The elbow of a lifting arm is a small welded box, and this is the seat on top of it. The bearing housing for the forearm is screwed onto it.

Datum is the housing's axis at the top edge of the box. Two upright cheeks support the seat, each 12 thick, with inner faces 76 apart and running from x = −45 to +50. A 10 mm web joins them at the front.

The housing has a flange 116 square and 14 thick, with four M10 x 25 screws at ±46 in x and y. Its spigot, 86 across, reaches 13 below the flange and must not touch the cheeks. The forearm brings a tilting moment of 1.4 kN m, from any side.

Sixty a year, for use indoors.

The tilting moment goes into the screws. Square to the flange, two share it: 1.4 kN m / 0.092 m / 2 = 7.6 kN each. Toward a corner it is worse, as one screw then pulls alone against the opposite corner: 1.4 kN m / 0.130 m = 10.8 kN. The seat must give them thread, and must be deep enough to hold the spigot above the cheeks.

Plate 15 thick does both. The screws enter it by 11. The spigot ends 2 above the cheeks, although it is wider than the gap between them. The threaded holes lie at least partly over the cheeks, so the screws must stop inside the plate, and they do, by 4.

The outline is 116 square with 6 mm corners, to match the flange. The bore is 86.3, and its 0.3 of play lets the spigot in after the weld has drawn the plate.

S235 is laser-cut, and the holes are drilled and tapped in a jig before welding, as the cheeks block them from below later.

CAD program (CadQuery, mm):

```python
"""Elbow top."""

import cadquery as cq


def corners(x, y):
    return [(-x, -y), (x, -y), (x, y), (-x, y)]


SWING_SQUARE = 116
SWING_CORNER = 6
ELBOW_TOP_T = 15
SWING_SPIGOT = 86
SWING_SCREWS = corners(46, 46)

result = (
    cq.Workplane("XY")
    .rect(SWING_SQUARE, SWING_SQUARE)
    .extrude(ELBOW_TOP_T)
    .edges("|Z")
    .fillet(SWING_CORNER)
    .faces(">Z")
    .workplane(origin=(0, 0, ELBOW_TOP_T))
    .hole(SWING_SPIGOT + 0.3)
    .pushPoints(SWING_SCREWS)
    .hole(10)
)
```
